Each track of a 5 t underwater excavator needs an inboard wall that carries its drive, rollers and idler; four are needed a year. Measure from the drive's axis, forward and up. The drive has a 189.9 mm spigot, a 256 mm flange and nine M12 bolts on a 226 mm circle. Rollers are held by M16 bolts at 400, 770, 1,140 and 1,510 forward, 178 below, and at 960 forward, 178 above. The idler's tongue, 59.4 high, lies at axis height from 1,887.5 to 2,002.5 forward and slides back 45. Two 12 mm frame plates join the inboard face from 300 to 1,500 forward, with their undersides 72 below and 68 above the axis. The track runs 238 above and below the axis. Its two runs together pull on the drive with up to 50 kN, preload included, 90 mm outboard of the wall. The wall works in sea water.

The drive hangs on this wall alone, behind the end of the frame, so bending sets the thickness. About the middle of the wall the pull makes 50 kN × 102.5 mm = 5.1 kN m. Where the frame begins the wall is about 290 high, and at 25 mm thick its section is 290 × 25² / 6 = 30,200 mm³, which gives 170 MPa. At 12 mm it would be over 600 MPa, beyond S355.

It is cut from plate. The 190 bore for the drive is milled after welding, because weld heat would pull it out of place. Round the drive the plate reaches at least 150 from the axis, past the 128 radius of the flange. At the front a 60 mm slot, open at its end, guides the tongue, and it runs 35 mm further back than the tongue's travel. A hump in the upper edge carries the top roller while the rest stays low under the returning track.

The part in CadQuery (millimetres):

```python
"""Inner wall. x runs forward and y up from the floor under the machine's slew axis; the drive's axis, the brief's datum, lies at x = -900, y = 292."""

import cadquery as cq

TRACK_PITCH = 72.5
STRAIGHT_LINKS = 27
WHEELBASE = STRAIGHT_LINKS * TRACK_PITCH
WHEEL_R = 238
BAND_T = 32
TREAD_H = 22
WHEEL_Z = WHEEL_R + BAND_T + TREAD_H
SPROCKET_Y = -900
IDLER_Y = SPROCKET_Y + WHEELBASE
ROLLER_R = 60
ROLLERS = [(y, WHEEL_Z - WHEEL_R + ROLLER_R) for y in (-500, -130, 240, 610)] + [(60, WHEEL_Z + WHEEL_R - ROLLER_R)]
DRIVE_SPIGOT = 190
DRIVE_PCD = 226
DRIVE_BOLTS = 9
INNER_WALL_T = 25
FRAME_LOW = 90
FRAME_TOP = 372
IDLER_SLOT = 60
CLEAR = {3: 3.4, 4: 4.5, 5: 5.5, 6: 6.6, 8: 9, 10: 11, 12: 13.5, 16: 17.5, 20: 22}


def plate(corners, t):
    """A flat piece with corners (x, y) or (x, y, radius)."""
    piece = cq.Workplane("XY").polyline([c[:2] for c in corners]).close().extrude(t)
    for x, y, radius in (c for c in corners if len(c) == 3):
        piece = piece.edges("|Z").edges(cq.selectors.NearestToPointSelector((x, y, t / 2))).fillet(radius)
    return piece


def side_wall(rear):
    top_y, top_z = ROLLERS[-1]
    nose, slot = IDLER_Y + 70, IDLER_SLOT / 2
    return [*rear, (nose - 170, FRAME_LOW, 60), (nose, WHEEL_Z - 90, 20), (nose, WHEEL_Z - slot), (IDLER_Y - 150, WHEEL_Z - slot, 8), (IDLER_Y - 150, WHEEL_Z + slot, 8),
            (nose, WHEEL_Z + slot), (nose, FRAME_TOP + 10, 20), (top_y + 110, FRAME_TOP + 10, 30), (top_y + 35, top_z + 28, 25), (top_y - 35, top_z + 28, 25), (top_y - 110, FRAME_TOP + 10, 30)]


rear = [(SPROCKET_Y + 300, FRAME_TOP + 10, 60), (SPROCKET_Y + 100, WHEEL_Z + 150, 60), (SPROCKET_Y - 150, WHEEL_Z + 150, 130), (SPROCKET_Y - 150, WHEEL_Z - 150, 130), (SPROCKET_Y + 280, FRAME_LOW, 60)]

result = (
    plate(side_wall(rear), INNER_WALL_T)
    .faces(">Z").workplane(origin=(0, 0, 0))
    .pushPoints(ROLLERS).hole(CLEAR[16])
    .center(SPROCKET_Y, WHEEL_Z).hole(DRIVE_SPIGOT)
    .polarArray(DRIVE_PCD / 2, 0, 360, DRIVE_BOLTS).hole(CLEAR[12])
)
```
